- Lower body half of a 225 g folding quadcopter; it carries arms, battery and boards outdoors. 100,000 a year.
- Datum, mm: ground z 0, mid-plane x 0, y toward the tail.
- Arms turn about (±29, −32) and (±30.5, 40). Their 6 mm bores span z 36.3–43.3 and 12.9–19.9.
- Arm springs, 5 high with 2.6 mm bores: from z 37.6 at (±22.8, −43), (±17.5, −26.8); from z 14.2 at (±24.3, 51), (±19, 34.8).
- Upper half: meets at z 36.1, behind y 31 at z 20.1; joined at the pivots and (±11, −50.5).
- Battery 35 x 81 x 16: enters from the tail, underside z 20.15, front y −19.5; a fingertip lifts its latch.
- Holes: battery socket (±9, −23), z 22.6; video board (9, 2.5), (−9, 29.5), z 14.2; board tray (±19.7, −12 and 24), z 36.5; camera brackets (±22.2, −53.6 and −48.6), below z 34.7.
- Downward camera: 8.5 square, (0, −11).
- Nose: a camera tilts about y −72, z 26.8, under a roof that carries the satellite receiver, 15 x 12.4, at (0, −62), z 45.8. The camera's two leads, with plugs up to 5 x 2.8, pass up at (−22.2, −60.6). The fascia hooks over 2 mm pegs at (±8, −71.5).
- 15 N on an arm's end puts 230 N on a rear stop.

The part joins many neighbours at fixed heights, so I mould it in ABS with 1.4 mm walls and let most ribs and bosses rise from the belly's floor.

Each arm turns on a 6 mm post over an 11.4 mm seat. The post is hollow: the screw that closes the body runs up inside it, and hinge and closure share one fastener. Solid blocks 4 mm across back the rear arms' open stops, where 230 N would otherwise land on the edge of a thin wall.

The battery slides on two ribs at x ±15.2, flush with the tail's sill. Pillars at x ±19.7 guide its sides and carry the board tray. A wall just ahead of the pack, with ribs behind it, takes the push when it goes home, so the contacts don't. A recess 17 mm wide in the tail admits the fingertip.

Four hollow feet take stick-on pads. Five 1.6 mm slots in the floor let air to the video board.

CAD program (build123d, mm):

```python
"""Lower shell."""

import math
from build123d import *

CUT = Mode.SUBTRACT
SIDES = (1, -1)
SHELL = 1.4
WALL = 1.2
DRAFT, SHUT_OFF = math.tan(math.radians(0.7)), math.tan(math.radians(3.5))  # bosses, ribs and bores; notches in a rim
RIB = 1.2  # at the tip
END_PLAY = 0.2
PILOT = 1.35
CLEAR = 2.0
BOSS = 3.5
WELL = 3.6
PILOT_DEPTH = 4.8
BELLY_Z, TAIL_SEAM_Z, SEAM_Z = 8, 20.1, 36.1
SEAM_STEP_Y = 31  # behind it the upper shell comes down to the rear knuckles
SHELF_Z = SEAM_Z - SHELL
RIM = [(-80, 31.5), (-62, 34), (-45, 35.3), (-25, 36), (-11, 26.2), (0, 25), (25, 25), (33, 26.3), (48, 27.4), (64, 27.4)]
NOSE_Y, TAIL_Y = -77, 61
NOSE = [(16.6, NOSE_Y, 4), (45, -54.6, 0)]  # corners of plans are (x, y, radius)
PEG = 2
FLANK_VENT_YS, FLANK_VENT_H = (-3, 12), 4.5
TUB = [(19, -45.5, 4), (25, -38, 6), (25, 46, 5), (18, 56, 4)]
TUB_LEVELS = [(BELLY_Z, 7.5), (17, 0.8), (SEAM_Z, 0)]  # (z, inset)
HAUNCH = [(36.6, 32, 4), (37.8, 41, 5), (27.5, 53, 0), (20, TAIL_Y, 3)]
HAUNCH_LEVELS = [(9.5, 1.6), (11.5, 0.3), (TAIL_SEAM_Z, 0)]
HOOD, HOOD_BACK_Y = [(13, 44.4), (19.5, 37), (31.4, 37)], -57  # roof of the camera bay (x, z)
NOSE_SCREW, NOSE_WELL_Z = (11, -50.5), 46
FASCIA_PEG = (8, -71.5)
FEET = [(8.2, 44), (8.2, -32)]
FOOT_D = 7
PAD_H = 1.5
REAR_STOPS = [(28.6, 49.6), (22.4, 33.8), (29.5, 33.8)]
RAIL_X, PILLAR_X, PILLAR_YS = 15.2, 19.7, (-12, 24)
BELLY_VENTS, BELLY_VENT_PITCH, BELLY_VENT_W, BELLY_VENT_YS = 5, 3.2, 1.6, (5, 27)
FLOW_Y = -11
MODULE = 8.5
MODULE_LENS = 6
VIDEO_Y = 16
VIDEO_Z = 14.2
VIDEO_SCREWS = [(9, VIDEO_Y - 13.5), (-9, VIDEO_Y + 13.5)]
SOCKET_Y, SOCKET_Z, SOCKET_SCREW_X = -23, 22.6, 9
PACK_STOP_X, PACK_STOP_Z = 12.4, 25
ARMS = {
    "front": dict(pivot=(29, -32), seam=37.4, heading=-27, length=98.5, offset=4, fold=114, ridge=3.5, tips=(20.4, 21.3), end=4.6, hand=1),
    "rear": dict(pivot=(30.5, 40), seam=14, heading=-22.5, length=90.5, offset=5.5, fold=111, ridge=1.8, tips=(20.5, 24.5), end=5.2, hand=-1),
}
EYE_R = 6.6
NECK_HALF = 5.5
NECK_H = 5.9
COVER_T = 1.1
POST_D = 6
SEAT_D = 11.4
SPIGOT_H = 0.8
STOP_T = 2
DETENT_ANGLE = 198
DETENT_OUT = 9.3
DETENT_SPAN = 17
DETENT_PEG = 2.6
DETENT_H = 5
PACK_FRONT = -19.5
FINGER_W, FINGER_Y = 17, 47.2  # the recess in the tail under the latch, open below and behind
TRAY_Z = 36.5
BOARD_HOLES = [(s * PILLAR_X, y) for s in SIDES for y in PILLAR_YS]
DRUM_X = 18.7
BRACKET_W = 7
BRACKET_SCREW_YS = (-53.6, -48.6)
BRACKET_LEAD_Y = -60.2
BRACKET_X = DRUM_X + BRACKET_W / 2


def outline(corners, inset=0.0, at=Plane.XY):
    """A closed wire through corners (x, y, radius), counter-clockwise, drawn in by inset."""
    spots, ends = [Vector(c[0], c[1]) for c in corners], []
    for k, corner in enumerate(corners):
        a, b = (spots[k] - spots[k - 1]).normalized(), (spots[(k + 1) % len(spots)] - spots[k]).normalized()
        turn = math.atan2(a.cross(b).Z, a.dot(b))
        inward = Vector(-a.Y - b.Y, a.X + b.X).normalized()
        tip = spots[k] + inward * (inset / math.cos(turn / 2))
        r = max(corner[2] - math.copysign(1, turn) * inset, 0.2) if corner[2] else 0
        back = r * abs(math.tan(turn / 2))
        ends.append((tip - a * back, tip + inward * math.copysign(r / math.cos(turn / 2) - r, turn), tip + b * back))
    edges = []
    for (start, middle, end), following in zip(ends, ends[1:] + ends[:1]):
        if (end - start).length > 1e-5:
            edges.append(Edge.make_three_point_arc(start, middle, end))
        if (following[0] - end).length > 1e-5:
            edges.append(Edge.make_line(end, following[0]))
    return at * Wire(edges)


def whole(half):
    """Both sides of a plan that is given for +x."""
    return [*half, *((-c[0], *c[1:]) for c in reversed(half))]


def oblong(x0, x1, y0, y1, r=0):
    return [(x0, y0, r), (x1, y0, r), (x1, y1, r), (x0, y1, r)]


def tapered(corners, *levels, at=Plane.XY):
    """A plan drawn through levels (height, inset)."""
    return Solid.make_loft([outline(corners, inset, at.offset(z)) for z, inset in levels], ruled=True)


def slab(corners, z0, z1, inset=0.0, at=Plane.XY):
    return Solid.extrude(Face(outline(corners, inset, at.offset(z0))), at.z_dir * (z1 - z0))


def drafted(corners, tip, root, inset=0.0, at=Plane.XY, lean=DRAFT):
    """A plan that has its size at the tip and grows toward its root."""
    return tapered(corners, (tip, inset), (root, inset - lean * abs(root - tip)), at=at)


def block(x0, x1, y0, y1, z0, z1):
    return Solid.make_box(x1 - x0, y1 - y0, z1 - z0, Plane((x0, y0, z0)))


def turned(profile, spot=(0, 0), at=Plane.XY):
    """A body of revolution through (diameter, height) steps, standing at spot."""
    points = [(0, 0, profile[0][1]), *((d / 2, 0, z) for d, z in profile), (0, 0, profile[-1][1])]
    return at * Pos(*spot) * Solid.revolve(Face(Wire.make_polygon(points)), 360, Axis.Z)


def pin(spot, d, z0, z1, at=Plane.XY):
    return turned([(d, z0), (d, z1)], spot, at)


def boss(spot, d, tip, root, at=Plane.XY):
    return turned([(d, tip), (d + 2 * DRAFT * abs(root - tip), root)], spot, at)


def peg(spot, d, tip, root, at=Plane.XY):
    """A short locating pin with a lead-in."""
    return turned([(d - 0.6, tip), (d, tip + math.copysign(0.3, root - tip)), (d, root)], spot, at)


def rib(a, b, tip, root, t=RIB, at=Plane.XY):
    run = Vector(*b) - Vector(*a)
    return at * Pos(*a) * Rot(Z=math.degrees(math.atan2(run.Y, run.X))) * drafted(oblong(0, run.length, -t / 2, t / 2), tip, root)


def pair(shape):
    return [shape, shape.mirror(Plane.YZ)]


def polar(r, angle):
    return r * math.cos(math.radians(angle)), r * math.sin(math.radians(angle))


def along(rows, s):
    """The values at s on a smooth curve through rows (s, ...), which never overshoots them."""
    k = max(0, min(sum(r[0] <= s for r in rows) - 1, len(rows) - 2))
    step = rows[k + 1][0] - rows[k][0]
    t, values = (s - rows[k][0]) / step, []
    for i in range(1, len(rows[0])):
        rates = [(b[i] - a[i]) / (b[0] - a[0]) for a, b in zip(rows, rows[1:])]
        slopes = [rates[0], *(2 * p * q / (p + q) if p * q > 0 else 0 for p, q in zip(rates, rates[1:])), rates[-1]]
        values.append((1 + 2 * t) * (1 - t) ** 2 * rows[k][i] + t * (1 - t) ** 2 * step * slopes[k] + t * t * (3 - 2 * t) * rows[k + 1][i] + t * t * (t - 1) * step * slopes[k + 1])
    return values


ACROSS = Plane.YZ  # plans in (y, z), drawn along x
AHEAD = Plane.XZ  # plans in (x, z), drawn along -y


def nose_plan(inset, z0=SHELF_Z, z1=60):
    return slab(whole([*NOSE, (NOSE[-1][0], 0, 0)]), z0, z1, inset)


def hinge_spot(kind, r, angle, beside=0):
    """A spot near the left hinge; angles count the way that the arm folds."""
    (x, y), (u, v), (p, q) = ARMS[kind]["pivot"], polar(r, angle), polar(beside, angle + 90)
    return x + u + p, y + ARMS[kind]["hand"] * (v + q)


def detent_pegs(kind):
    return [hinge_spot(kind, DETENT_OUT, DETENT_ANGLE, s * DETENT_SPAN / 2) for s in SIDES]


def arm_sweep(kind, z0, z1):
    """The room that the left arm's root sweeps; its two ends are the arm's stops."""
    arm, reach = ARMS[kind], 26
    turn = lambda x, y, angle, r=0: (*hinge_spot(kind, x, arm["heading"] + angle, y), r)
    outer, inner, gap = -arm["offset"] - NECK_HALF - 0.03, -arm["offset"] + NECK_HALF + 0.03, EYE_R + 0.3
    outer_x, inner_x = (EYE_R + 0.03 + outer * math.sin(math.radians(65))) / -math.cos(math.radians(65)), EYE_R * math.sqrt(2) - inner + 0.03
    corners = [turn(0, 0, 0), turn(*polar(EYE_R + 0.03, 245), 0), turn(outer_x, outer, 0), turn(reach, outer, 0), turn(reach * 1.4, 0, arm["fold"] / 2),
               turn(reach, inner, arm["fold"]), turn(inner_x, inner, arm["fold"], 4), turn(*polar(EYE_R + 0.02, 45), arm["fold"])]
    plan = corners[::arm["hand"]]
    mouth, root = (z0, z1) if kind == "front" else (z1, z0)
    return drafted(plan, root, mouth).fuse(boss(arm["pivot"], 2 * gap + 0.1, root, mouth))


def post_top(kind):
    return ARMS[kind]["seam"] + NECK_H + END_PLAY


def bay_room(lift, y0, y1, z0=SHELF_Z - 1):
    """All that lies under the roof of the camera bay."""
    half = [(HOOD[-1][0], z0, 0), *((x + lift * 0.5 * (k < 2), z + lift, 0) for k, (x, z) in reversed(list(enumerate(HOOD))))]
    lean = [(-y0, z0), (-y0, 50), (-y1 + 0.04 * (50 - z0), 50), (-y1, z0)]
    return slab(whole(half), -y1, -y0, at=AHEAD) & slab([(-y, z, 0) for y, z in reversed(lean)], -50, 50, at=ACROSS)


def lower_body(depth):
    """The outside of the belly and the rear haunches, or the room in them."""
    (z0, i0), (z1, i1), (z2, i2) = TUB_LEVELS
    tub = tapered(whole(TUB), (z0 + depth, i0 + 0.55 * depth), (z1 + 0.3 * depth, i1 + depth), (z2 + depth, i2 + depth * 0.85))
    (z0, i0), (z1, i1), (z2, i2) = HAUNCH_LEVELS
    return tub.fuse(tapered(whole(HAUNCH), (z0 + depth, i0 + 0.55 * depth), (z1 + 0.4 * depth, i1 + depth), (z2 + depth, i2 + depth)))


def shelf_plan():
    side = [Vector(along(RIM, y)[0], y, SHELF_Z) for y in range(-65, 2, 3)]
    other = [Vector(-p.X, p.Y, p.Z) for p in side]
    return Face(Wire([Edge.make_spline(side), Edge.make_line(side[-1], other[-1]), Edge.make_spline(other), Edge.make_line(other[0], side[0])]))


def lower_openings():
    """What is open to the lower shell's rim: the step in the seam, the flank vents and the rear arms' notches."""
    step = slab([(SEAM_STEP_Y + 0.55, TAIL_SEAM_Z, 0), (80, TAIL_SEAM_Z, 0), (80, 50, 0), (SEAM_STEP_Y - 0.85, 50, 0)], -60, 60, at=ACROSS)
    vent = drafted(oblong(22, 28, *FLANK_VENT_YS), SEAM_Z - FLANK_VENT_H, SEAM_Z + 1, lean=SHUT_OFF)
    return [step, *pair(vent), *pair(arm_sweep("rear", ARMS["rear"]["seam"] - COVER_T - 0.3, TAIL_SEAM_Z + 1))]


def finger_recess(depth):
    """The room for a fingertip under the battery's latch, or the wall round it."""
    plan = whole([(FINGER_W / 2, FINGER_Y, FINGER_W / 2 - 0.5), (FINGER_W / 2, TAIL_Y + 5, 0)])
    return drafted(plan, TAIL_SEAM_Z + (not depth), BELLY_Z - 1, -depth)


floor = BELLY_Z + SHELL
with BuildPart() as shell:
    add(lower_body(0))
    # Shelf under the shoulders, and the roof of the camera bay
    add(Solid.extrude(shelf_plan(), (0, 0, SHELL)).cut(block(-60, 60, -4, 10, 30, 40)) & nose_plan(WALL + 0.1, 30))
    add(bay_room(SHELL, NOSE_Y, HOOD_BACK_Y + SHELL, SHELF_Z + 0.5) & nose_plan(0.6, 30))
    add([bay_room(0, NOSE_Y - 1, HOOD_BACK_Y).fuse(block(-40, 40, NOSE_Y, HOOD_BACK_Y - 0.4, 30, HOOD[-1][1] - 0.5)), lower_body(SHELL), *lower_openings()], mode=CUT)
    # Feet
    add([foot for spot in FEET for foot in pair(turned([(FOOT_D - 0.6, PAD_H), (FOOT_D + 0.6, floor - 0.2)], spot))])
    add([room for spot in FEET for room in pair(turned([(FOOT_D - 2.8, PAD_H + WALL), (FOOT_D - 1.6, floor + 1)], spot))], mode=CUT)
    add(finger_recess(SHELL) & lower_body(SHELL / 2))
    add(finger_recess(0), mode=CUT)
    # Battery rails, flush with the sill; the pillars that guide the battery and carry the tray; the detents' pedestals and their webs
    stop_y, pedestal = PACK_FRONT - SHELL / 2 - 0.05, DETENT_PEG + 1.2
    inner = [rib((RAIL_X, stop_y), (RAIL_X, TAIL_Y), TAIL_SEAM_Z, BELLY_Z, SHELL)]
    inner += [drafted(oblong(PILLAR_X - BOSS / 2, 26, y - BOSS / 2 + 0.1, y + BOSS / 2 - 0.1, 1.6), SEAM_Z, BELLY_Z) for y in PILLAR_YS]
    x, y = detent_pegs("front")[1]
    inner += [boss((x, y), pedestal, SEAM_Z, BELLY_Z), rib((x, y), (26, y), SEAM_Z - 0.4, BELLY_Z, SHELL)]
    (back_x, back_y), (fore_x, fore_y), seam = *detent_pegs("rear"), ARMS["rear"]["seam"]
    inner += [boss(spot, pedestal, seam + 0.2, BELLY_Z) for spot in detent_pegs("rear")]
    inner += [rib((back_x, back_y), (back_x + 3, back_y + 3), seam - 0.2, BELLY_Z, pedestal - 0.6), rib((fore_x, fore_y), (RAIL_X, fore_y), seam - 0.2, BELLY_Z, SHELL)]
    # The battery's stop, a buttressed wall, and the gusset of the socket's boss
    inner += [rib((PACK_STOP_X, stop_y), (26, stop_y), PACK_STOP_Z, BELLY_Z, SHELL), rib((RAIL_X, stop_y), (x, y), PACK_STOP_Z - 0.5, BELLY_Z, SHELL)]
    inner.append(rib((SOCKET_SCREW_X, SOCKET_Y - 4.5), (SOCKET_SCREW_X, SOCKET_Y + 8), TAIL_SEAM_Z - 0.7, BELLY_Z, SHELL))
    # Blocks behind the rear arms' two stops
    sweep = lower_openings()[-2]
    inner += [boss(REAR_STOPS[0], 2 * STOP_T, TAIL_SEAM_Z, BELLY_Z).cut(sweep), rib(*REAR_STOPS[1:], TAIL_SEAM_Z, BELLY_Z, STOP_T).cut(sweep)]
    add([half for shape in inner for half in pair(shape & lower_body(SHELL / 2))])
    add([peg_ for y in PILLAR_YS for peg_ in pair(pin((PILLAR_X, y), BOSS - 0.4, SEAM_Z - 0.2, TRAY_Z))])
    for kind, arm in ARMS.items():
        for spot in detent_pegs(kind):
            z = arm["seam"] + 0.2
            add(pair(turned([(pedestal - 0.04, z - 2), (pedestal - 0.1, z), (DETENT_PEG, z), (DETENT_PEG - 0.09, z + DETENT_H - 0.5), (DETENT_PEG - 0.8, z + DETENT_H + 0.3)], spot)))
    # Pivot posts and nose wells: the closing screws sit inside them
    for kind, arm in ARMS.items():
        seat, top, root = arm["seam"] - COVER_T - 0.05, post_top(kind), SHELF_Z + 0.5 if kind == "front" else HAUNCH_LEVELS[0][0] + 0.5
        add(pair(turned([(SEAT_D, root), (SEAT_D, seat), (POST_D, seat), (POST_D - 0.15, top - 0.3), (POST_D - 0.6, top)], arm["pivot"])))
        add(pair(turned([(WELL + 0.25, root - 1), (WELL, top - SPIGOT_H - WALL), (CLEAR, top - SPIGOT_H - WALL), (CLEAR, top - SPIGOT_H), (BOSS + 0.5, top - SPIGOT_H), (BOSS + 0.55, top + 1)], arm["pivot"])), mode=CUT)
    add(pair(boss(ARMS["rear"]["pivot"], SEAT_D - 3, ARMS["rear"]["seam"] - COVER_T - SHELL, BELLY_Z + 1)), mode=CUT)
    add(pair(boss(NOSE_SCREW, WELL + 2 * WALL, NOSE_WELL_Z, SHELF_Z + 0.5)))
    add(pair(boss(NOSE_SCREW, WELL, NOSE_WELL_Z - WALL, SHELF_Z - 1).fuse(pin(NOSE_SCREW, CLEAR, SEAM_Z, 50))), mode=CUT)
    add(pair(peg(FASCIA_PEG, PEG, HOOD[0][1] + SHELL + 2.4, HOOD[0][1] + 0.5)))
    # Bosses for the video module and the battery socket, and the frame of the downward camera
    stands = [*((spot, VIDEO_Z) for spot in VIDEO_SCREWS), *(((s * SOCKET_SCREW_X, SOCKET_Y), SOCKET_Z) for s in SIDES)]
    add([boss(spot, BOSS, z, floor - 0.5) for spot, z in stands])
    add([pin(spot, PILOT, z - PILOT_DEPTH, z + 1) for spot, z in [*stands, *((spot, TRAY_Z) for spot in BOARD_HOLES)]], mode=CUT)
    with BuildSketch(Plane.XY.offset(floor - 0.2)), Locations((0, FLOW_Y)):
        Rectangle(MODULE + 0.3 + 2 * SHELL, MODULE + 0.3 + 2 * SHELL)
        Rectangle(MODULE + 0.3, MODULE + 0.3, mode=CUT)
    extrude(amount=3)
    add(pin((0, FLOW_Y), MODULE_LENS - 1.6, BELLY_Z - 1, floor + 1), mode=CUT)
    with BuildSketch(Plane.XY.offset(BELLY_Z)), Locations((0, sum(BELLY_VENT_YS) / 2)), GridLocations(BELLY_VENT_PITCH, 0, BELLY_VENTS, 1):
        SlotOverall(BELLY_VENT_YS[1] - BELLY_VENT_YS[0], BELLY_VENT_W, rotation=90)
    extrude(amount=SHELL, mode=CUT)
    # Screws of the camera brackets, and a slot in the bay's roof, over the right bracket, that passes the plugs of the camera's two leads
    add([pin((s * BRACKET_X, y), CLEAR, SHELF_Z - 1, SEAM_Z + 1) for s in SIDES for y in BRACKET_SCREW_YS], mode=CUT)
    with BuildSketch(Plane.XY.offset(SEAM_Z)), Locations((-BRACKET_X, BRACKET_LEAD_Y - 0.4)):
        RectangleRounded(3.4, 6, 0.8)
    extrude(amount=3, mode=CUT)

result = shell.part
```
